- Covers the steered rear body of a robotic mower and floats, so that its shift reports a collision.
- Datum: ground under the steering axis; x to the rear, z up.
- Steering housing: 90 across, fixed to the body, up through the shell; the shell may shift 5 mm.
- An arm, 125 wide at the axis and 140 wide 200 mm from it, swings 100° each way from straight ahead. Its underside lies at z 217 up to 53 from the axis, and rises to 251 at 73.
- Wheels: 210 across, axle at x -10, y 155 to 185.
- Four rubber posts at (-52, ±116) and (42, ±116), necks 19 across, for 2.5 mm panels with undersides at z 193.
- Two charging plates, 70 long, to lie in the open near x 109, each on an edge bent down by 40°, with M4 studs.
- Magnet 10 x 5 at (82, 0), underside at z 194.
- Rear bumper screws: seats at (139, ±62), z 168 and (113, ±134), z 167.
- Sun, rain; 8,000 a year.

The arm decides the shape: it sweeps over the front and both sides, so the deck stays near z 202 and the fenders near 232, under the arm's 251. I mould the shell in ASA, 3 mm thick, for sun and rain.

The hole round the steering housing is 100 mm wide, which gives the 5 mm of shift. A collar lifts its rim to z 205, above the deck, so rain runs off outside it.

Behind the hole stands a hollow block for the charging plates, its flanks falling at 40°. Its top slopes 4° to the rear and drains. The front is bowed in plan, R180, and the plates' middle lies at x 113, so that the block's corners clear the arm at full lock by about 7 mm. With the middle at x 109 they would clear it by only about 3 mm, and the shell's 5 mm of shift could drive them against the arm. Four 4.8 mm holes take the studs, and a rail lies under each plate's lower edge.

Pockets with 19.4 mm holes hold the posts, and a tube under the block holds the magnet; it is open in front, where the block's wall stands too close for a whole one. A sunk area on top takes a flush cover. Everything draws vertically. The rails tilt 4° with the block, so they have 5° of draft: 3° would leave their rear ends an undercut of 1°, 0.1 mm over their 6 mm of height. The gate hides in the seam to the bumper.

The model, in build123d:

```python
"""Rear shell."""

import math
from functools import cache
from build123d import *

REAR_AXLE = -10
WALL = 3
THIN_BLEND = 1.2
ROOT = WALL / 4  # radius at the roots of ribs and bosses
SEAM = 0.8  # gap between two panels
INLAY = 2.5  # thickness of the inlaid covers
BOSS, PILOT, CLEAR = 9, 3.3, 4.8  # for 4.2 thread-forming screws
SMALL_BOSS = 6.5
SMALL_CLEAR = 3.3
REAR_WHEEL = dict(radius=105, cover=85, notch=11, lugs=16, face=185)
REAR_TOP = [
    [(-96, 0, 190), (-96, 50, 190), (-99, 90, 190), (-103, 108, 191), (-111, 132, 195), (-118, 156, 197), (-120, 178, 193)],
    [(-72, 0, 198), (-72, 50, 198), (-74, 90, 198), (-76, 108, 202), (-80, 132, 216), (-85, 153, 223), (-86, 176, 216)],
    [(-30, 0, 202), (-30, 50, 202), (-31, 90, 201), (-32, 108, 206), (-33, 132, 229), (-34, 153, 237), (-34, 174, 227)],
    [(22, 0, 203), (22, 50, 202), (20, 90, 201), (19, 108, 206), (18, 132, 229), (16, 153, 235), (14, 174, 225)],
    [(85, 0, 202), (84, 50, 201), (77, 90, 200), (72, 108, 204), (68, 132, 223), (64, 153, 229), (54, 175, 220)],
    [(124, 0, 200), (121, 50, 199), (112, 90, 198), (105, 108, 199), (97, 132, 209), (89, 153, 215), (72, 173, 211)],
    [(143, 0, 199), (140, 50, 198), (130, 90, 197), (123, 108, 196), (111, 133, 197), (98, 153, 200), (78, 170, 200)],
]
REAR_NOSE_WALL = [(11, 5), (17, 16), (21, 30), (23, 60)]
REAR_FENDER_WALL = [(13, 7), (20, 18), (23, 33), (25, 95)]
REAR_BACK_WALL = [(10, 1), (13, 11), (15, 25), (18, 60)]
REAR_CORNER_WALL = [(12, 4), (19, 14), (25, 28), (32, 62)]
REAR_WALLS = {0: REAR_NOSE_WALL, 5: REAR_NOSE_WALL, 7: REAR_FENDER_WALL, 10: REAR_FENDER_WALL, 12: REAR_CORNER_WALL, 13: REAR_CORNER_WALL, 16: REAR_BACK_WALL, 18: REAR_BACK_WALL}
REAR_EDGE, REAR_SEAM = 157, [(167, 150), (160, 170, 4), (0, 174, 2000)]
REAR_ARCH = [(-121, 164, 2), (-106, 184, 40), (-62, 197, 120), (38, 200, 45), (63, 175, 60), (75, REAR_EDGE, 4)]
REAR_COVER = [(-92, 124, 20), (-72, 147, 20), (-48, 154, 4), (-36, 169, 3), (4, 175, 6), (38, 160, 15), (88, 146, 40), (121, 113, 10), (116, 90, 6), (40, 86, 60), (-20, 70, 30), (-60, 36, 30)]
CHARGE_X, CHARGE_TOP, CHARGE_SLOPE = 113, 217, 4  # middle of the block for the charging plates, degrees down to the rear
CHARGE_HALF = 33
CHARGE_BEVEL = 40
CHARGE_FRONT, CHARGE_BOW = -39, 180  # the block's front and its radius in plan: its corners clear the arm at full lock by about 7, more than the shell's shift
CHARGE_RAIL = (-36, 34, 51, 11)  # the rail under each plate's edge: from, to, how far out, how far down
NECK_GAP, NECK_COLLAR = 5, 205  # round the steering neck: room for the shell's shift, top of its collar
REAR_COVER_SCREWS = [(-78, 45, 184), (-15, 112, 198), (72, 134, 204)]
REAR_BUMPER_SCREWS = [(139, 62, 168), (113, 134, 167)]
REAR_POSTS = [(-52, 116), (42, 116)]
POST_HEIGHT = 44
POST_NECK = 19
REAR_COLLISION_SENSOR = (82, 0)
MAGNET_LIFT = 10
REAR_TUB = dict(plan=[(-98, 105, 20), (-66, 128, 20), (48, 128, 20), (122, 82, 16)], floor=74, rim=146, axle=REAR_AXLE, wheel=REAR_WHEEL,
                lugs=[(-109, 55), (-56, 139), (36, 139), (94, 112), (133, 30)], bolts=[], lug_hole=CLEAR, lug_depth=12)
REAR_DOME_Z = 184
REAR_DECK_Z = REAR_TUB["rim"] + WALL
REAR_MAGNET_Z = REAR_DOME_Z + MAGNET_LIFT
NECK_R = 45
CHARGE_STUDS = 22
CHARGE_Y = 25


def slope(angle):
    return math.tan(math.radians(angle))


def both(half):
    """An outline from its right half."""
    return [*half, *[(p[0], -p[1], *p[2:]) for p in reversed(half) if p[1]]]


def facing(half):
    """An end view (y, z, radius) from its right half."""
    return [*half, *[(-p[0], *p[1:]) for p in reversed(half) if p[0]]]


def paired(spots):
    """Each spot and its mirror image on the left."""
    return [(p[0], side * p[1], *p[2:]) for p in spots for side in ((1, -1) if p[1] else (1,))]


def oblong(x0, x1, y0, y1, radius=0):
    return [(x0, y0, radius), (x1, y0, radius), (x1, y1, radius), (x0, y1, radius)]


def outline(corners, grow=0, z=0):
    """A closed line through corners (x, y, radius), moved outward by grow."""
    spots = [Vector(c[0], c[1], z) for c in corners]
    count = len(spots)
    sense = math.copysign(1, sum(spots[k - 1].cross(spots[k]).Z for k in range(count)))
    bends = []
    for k, spot in enumerate(spots):
        before, after = spot - spots[k - 1], spots[(k + 1) % count] - spot
        a, b = before.normalized(), after.normalized()
        turn = math.atan2(a.cross(b).Z, a.dot(b))
        half = abs(math.tan(turn / 2))
        radius = min(corners[k][2], 0.48 * min(before.length, after.length) / half) if len(corners[k]) > 2 and half > 1e-6 else 0
        radius = radius and max(radius + grow * sense * math.copysign(1, turn), 0.3)
        tip = spot + (a + b).cross(Vector(0, 0, sense)) * (grow / (1 + a.dot(b)))
        middle = tip + (b - a).normalized() * radius * (1 / math.cos(turn / 2) - 1) if radius else None
        bends.append((tip - a * radius * half, middle, tip + b * radius * half))
    edges = []
    for k, (start, middle, end) in enumerate(bends):
        edges.append(Edge.make_line(bends[k - 1][2], start))
        if middle is not None:
            edges.append(Edge.make_three_point_arc(start, middle, end))
    return Wire(edges)


def stack(corners, levels):
    """An outline carried through levels (z, grow)."""
    return Solid.make_loft([outline(corners, grow, z) for z, grow in levels], ruled=True)


def prism(corners, z0, z1, grow=0, draft=0):
    """An outline from z0 to z1; with draft it narrows toward z1."""
    if draft:
        return stack(corners, [(z0, grow), (z1, grow - abs(z1 - z0) * slope(draft))])
    return Solid.extrude(Face(outline(corners, grow, z0)), (0, 0, z1 - z0))


def across(corners, y0, y1, grow=0):
    """A side view (x, z, radius) from y0 to y1."""
    return Plane.XZ * prism(corners, -y0, -y1, grow)


def along(corners, x0, x1, grow=0, draft=0):
    """An end view (y, z, radius) from x0 to x1."""
    return Plane.YZ * prism(corners, x0, x1, grow, draft)


def turned(profile):
    """A half section (r, z, radius) turned about z."""
    return Solid.revolve(Plane.XZ * Face(outline(profile)), 360, Axis.Z)


def peg(x, y, d, z0, z1, draft=0):
    """A round of diameter d at z0; with draft it narrows toward z1."""
    plane = Plane((x, y, z0), x_dir=(1, 0, 0), z_dir=(0, 0, z1 - z0))
    if draft:
        return Solid.make_cone(d / 2, d / 2 - abs(z1 - z0) * slope(draft), abs(z1 - z0), plane)
    return Solid.make_cylinder(d / 2, abs(z1 - z0), plane)


def creases(shape, where, least=45, inside=False):
    """The edges at which two faces meet at an angle of least or more, and whose middles pass the test where; with inside, only the inside corners."""
    meeting = {}
    for face in shape.faces():
        for edge in face.edges():
            meeting.setdefault(edge, []).append(face)
    normals = {edge: [face.normal_at(edge @ 0.5) for face in faces] for edge, faces in meeting.items() if len(faces) == 2 and where(edge @ 0.5)}
    return [edge for edge, (a, b) in normals.items() if a.get_angle(b) > least and not (inside and a.cross(b).dot(edge % 0.5) > 0)]


def roots(shape, where=lambda p: True):
    return creases(shape, where, 55, inside=True)


def beside(spots, reach):
    return lambda p: any(math.dist((p.X, p.Y), spot[:2]) < reach for spot in spots)


def blended(shape, radius, where, least=45):
    """A solid with those creases rounded."""
    return shape.solid().fillet(radius, creases(shape, where, least))


def level(*heights):
    return lambda p: any(abs(p.Z - z) < 0.01 for z in heights)


class Skin:
    """A styled surface, smoothed from the right half of a net of points. walls hangs rings (out, down) from the net's rim, at stations counted from the nose."""

    def __init__(self, rows, walls=None):
        n, m = len(rows) - 1, len(rows[0]) - 1
        self.points = {(i, side * j): Vector(x, side * y, z) for i, row in enumerate(rows) for j, (x, y, z) in enumerate(row) for side in (1, -1)}
        self.quads = [((i, j), (i + 1, j), (i + 1, j + 1), (i, j + 1)) for i in range(n) for j in range(-m, m)]
        if walls:
            self.hang(walls, [(0, j) for j in range(m)] + [(i, m) for i in range(n)] + [(n, j) for j in range(m, -1, -1)])
        sides = {(q[k - 1], q[k]) for q in self.quads for k in range(4)}
        self.rim = {a: b for a, b in sides if (b, a) not in sides}
        normals = dict.fromkeys(self.points, Vector())
        for quad, p in zip(self.quads, self.patches(self.points)):
            for key, (i, j, di, dj) in zip(quad, ((0, 0, 1, 1), (3, 0, -1, 1), (3, 3, -1, -1), (0, 3, 1, -1))):
                normals[key] += (p[i + di][j] - p[i][j]).cross(p[i][j + dj] - p[i][j]).normalized() * (di * dj)
        normals = {key: v.normalized() for key, v in normals.items()}
        smooth = {key: p[i][j] for quad, p in zip(self.quads, self.patches(normals)) for key, (i, j) in zip(quad, ((0, 0), (3, 0), (3, 3), (0, 3)))}
        self.normals = {key: v / v.dot(smooth[key]) for key, v in normals.items()}

    def hang(self, walls, half):
        loop = half + [(i, -j) for i, j in half[-2:0:-1]]
        for k, key in enumerate(loop):
            station = min(k, len(loop) - k)
            a, b = max(s for s in walls if s <= station), min(s for s in walls if s >= station)
            t = (station - a) / max(b - a, 1)
            here, following = self.points[key], loop[(k + 1) % len(loop)]
            way = (self.points[following] - here).normalized() + (here - self.points[loop[k - 1]]).normalized()
            out = Vector(-way.Y, way.X, 0).normalized()
            for r, (p, q) in enumerate(zip(walls[a], walls[b])):
                self.points[(*key, r)] = here + out * (p[0] + (q[0] - p[0]) * t) - Vector(0, 0, p[1] + (q[1] - p[1]) * t)
                above = (r - 1,) if r else ()
                self.quads.append(((*key, *above), (*following, *above), (*following, r), (*key, r)))

    def patches(self, points):
        """The 4 x 4 poles of one cubic patch for each mesh of the net."""
        back = {b: a for a, b in self.rim.items()}
        meshes = {key: sum(key in q for q in self.quads) for key in points}
        inner, at_side, at_corner = {}, {}, {}
        for quad in self.quads:
            for k, key in enumerate(quad):
                n = 4 if key in back else meshes[key]
                inner[quad, key] = pole = (points[key] * n + (points[quad[k - 1]] + points[quad[k - 3]]) * 2 + points[quad[k - 2]]) / (n + 5)
                at_corner[key] = at_corner.get(key, Vector()) + pole / n
                for other in (quad[k - 1], quad[k - 3]):
                    at_side[key, other] = at_side.get((key, other), Vector()) + pole / 2
        for a, b in self.rim.items():
            at_side[a, b], at_side[b, a] = (points[a] * 2 + points[b]) / 3, (points[b] * 2 + points[a]) / 3
            at_corner[a] = points[a] if meshes[a] == 1 else (points[back[a]] + points[a] * 4 + points[b]) / 6
        return [[[at_corner[a], at_side[a, d], at_side[d, a], at_corner[d]],
                 [at_side[a, b], inner[q, a], inner[q, d], at_side[d, c]],
                 [at_side[b, a], inner[q, b], inner[q, c], at_side[c, d]],
                 [at_corner[b], at_side[b, c], at_side[c, b], at_corner[c]]] for q in self.quads for a, b, c, d in [q]]

    @cache
    def layer(self, top, bottom):
        """The solid between two depths under the surface."""
        outer, inner = (self.patches({key: p - self.normals[key] * depth for key, p in self.points.items()}) for depth in (top, bottom))
        faces = [Face.make_bezier_surface(p) for p in outer + inner]
        for quad, *pair in zip(self.quads, outer, inner):
            borders = [([row[0] for row in p], p[3], [row[3] for row in p], p[0]) for p in pair]
            faces += [Face.make_bezier_surface([borders[0][k], borders[1][k]]) for k in range(4) if self.rim.get(quad[k]) == quad[k - 3]]
        return Solid(Shell(faces))

    def clip(self, shapes, way=(0, 0, 1), depth=WALL / 2):
        """Bosses and ribs that run past the surface along way, ended inside its wall."""
        reach = lambda shape: max(Vector(v).dot(Vector(way)) for v in shape.vertices())
        end = min(map(reach, shapes)) - 0.1
        return [s for s in (Compound(shapes) - self.layer(depth - 0.4, depth)).solids() if reach(s) < end]


def boss(x, y, root, tip, d=BOSS):
    """A drafted boss, d across at its tip."""
    return peg(x, y, d + 2 * abs(tip - root) * slope(0.6), root, tip, 0.6)


def pilot(x, y, mouth, end, d=PILOT):
    return peg(x, y, d, mouth, end, 0.55)


def well(x, y, floor, d, top=300, grow=0):
    """A drafted pocket that is d across at its floor; with grow, the wall round it. A wide one has a rounded floor; a screw's needs all of its floor as a seat."""
    pocket = peg(x, y, d + 2 * grow, floor - grow, top, -1)
    return blended(pocket, THIN_BLEND + grow, level(floor - grow)) if d > 2 * BOSS else pocket


def recessed(skin, cover):
    """A shell's wall with a sunk floor where its cover lies."""
    wall = skin.layer(0, WALL) - prism(both(cover), 300, 150, SEAM / 2 + 1.6, 0.6)
    return wall + (skin.layer(INLAY + 0.2, INLAY + WALL) & prism(both(cover), 300, 150, WALL + 1.6, 0.6))


def wells(skin, pockets, depth=INLAY + WALL / 2):
    """The walls of pockets (x, y, floor, d, hole) that hang from a shell, and the rooms and holes in them."""
    walls = skin.clip([well(x, y, floor, d, grow=WALL - 0.5) for x, y, floor, d, _ in pockets], depth=depth)
    return walls, [well(x, y, floor, d) + peg(x, y, hole, floor + 1, floor - 4) if hole else well(x, y, floor, d) for x, y, floor, d, hole in pockets]


def shell_pockets(screws, posts, deck):
    """The pockets under a cover: for its screws, and for the heads of the rubber posts on which the shell floats."""
    return [(x, y, z, SMALL_BOSS + 1, SMALL_CLEAR) for x, y, z in paired(screws)] + [(x, y, deck + POST_HEIGHT + WALL - 0.5, POST_NECK + 8, POST_NECK + 0.4) for x, y in paired(posts)]


@cache
def rear_skin():
    return Skin(REAR_TOP, REAR_WALLS)


def charge_place():
    return Pos(CHARGE_X, 0, CHARGE_TOP) * Rot(0, CHARGE_SLOPE, 0)


def charge_block(grow):
    """The raised block that carries the charging plates."""
    end = facing([(CHARGE_HALF + 14, -32 + grow), (CHARGE_HALF + 12, -12 * slope(CHARGE_BEVEL), 3), (CHARGE_HALF, 0, 2)])
    front = Pos(CHARGE_FRONT + CHARGE_BOW, 0) * turned([(0, -32), (CHARGE_BOW + 9 + grow, -32), (CHARGE_BOW + grow, grow, max(3 + grow, 0.3)), (0, grow)])
    start, stop, out, down = CHARGE_RAIL
    rails = prism(oblong(start, stop, -out, out, 4), -32, grow - down, grow, CHARGE_SLOPE + 1)  # their rear ends lose the slope from their draft
    return charge_place() * ((along(end, -60, 60, grow) & front) + rails) & peg(CHARGE_X - 360, 0, 800 + 2 * grow, 178, 230, 5)  # its back follows the shell


@cache
def make_rear_shell():
    skin, neck = rear_skin(), 2 * (NECK_R + NECK_GAP)
    walls, rooms = wells(skin, shell_pockets(REAR_COVER_SCREWS, REAR_POSTS, REAR_DECK_Z))
    holder = Pos(*REAR_COLLISION_SENSOR, REAR_MAGNET_Z) * (turned([(5.2, 0), (6.6, 0), (6.9, 28), (4.2, 28), (4.5, 5), (5.1, 5)]) - prism(oblong(-9, -2.8, -9, 9), -1, 29, draft=0.6))  # for the collision magnet, open toward the block's front wall
    studs = [charge_place() * Pos(x, y) for x in (-CHARGE_STUDS, CHARGE_STUDS) for y in (-CHARGE_Y, CHARGE_Y)]
    with BuildPart() as shell:
        add(recessed(skin, REAR_COVER))
        collar = turned([(0, 190), (neck / 2 + 4.5, 190), (neck / 2 + 2.4, NECK_COLLAR, 1), (0, NECK_COLLAR)])
        add([(raised - skin.layer(WALL / 2 - 0.4, WALL / 2)).solids().sort_by(Axis.Z)[-1] for raised in (charge_block(0), collar)])
        add(charge_block(-WALL), mode=Mode.SUBTRACT)
        add(holder & charge_block(-WALL / 2))
        edge = lambda line, y0, y1: across([(-160, 100), (-160, REAR_ARCH[0][1]), *line, (200, REAR_EDGE), (200, 100)], y0, y1)
        add(edge([(-100, REAR_ARCH[0][1]), (0, REAR_EDGE)], -140, 140).fuse(edge(REAR_ARCH, 140, 230), edge(REAR_ARCH, -230, -140), along(facing(REAR_SEAM), 100, 180)), mode=Mode.SUBTRACT)  # seams, wheel arches
        add([*walls, *skin.clip([boss(x, y, 300, z, BOSS - 0.5) for x, y, z in paired(REAR_BUMPER_SCREWS)])])
        fillet(roots(shell.part, beside(paired(REAR_POSTS), POST_NECK + 8)), THIN_BLEND)
        fillet(roots(shell.part, beside(paired(REAR_COVER_SCREWS[::2]), BOSS - 2)), ROOT)
        holes = [pilot(x, y, z, z + 24) for x, y, z in paired(REAR_BUMPER_SCREWS)] + [peg(p.position.X, p.position.Y, 4.6, 205, 225, -0.6) for p in studs]
        fillet(roots(shell.part, lambda p: p.Z > 199 and beside([(0, 0)], neck / 2 + 5)(p)), 1)
        block = charge_block(0)
        fillet(roots(shell.part, lambda p: p.X > 60 and abs(p.Y) < 52 and block.shell().distance_to(p) < 0.01), 1)
        add([*rooms, *holes, peg(0, 0, neck, 190, 210, -1)], mode=Mode.SUBTRACT)
    return shell.part


result = make_rear_shell()
```
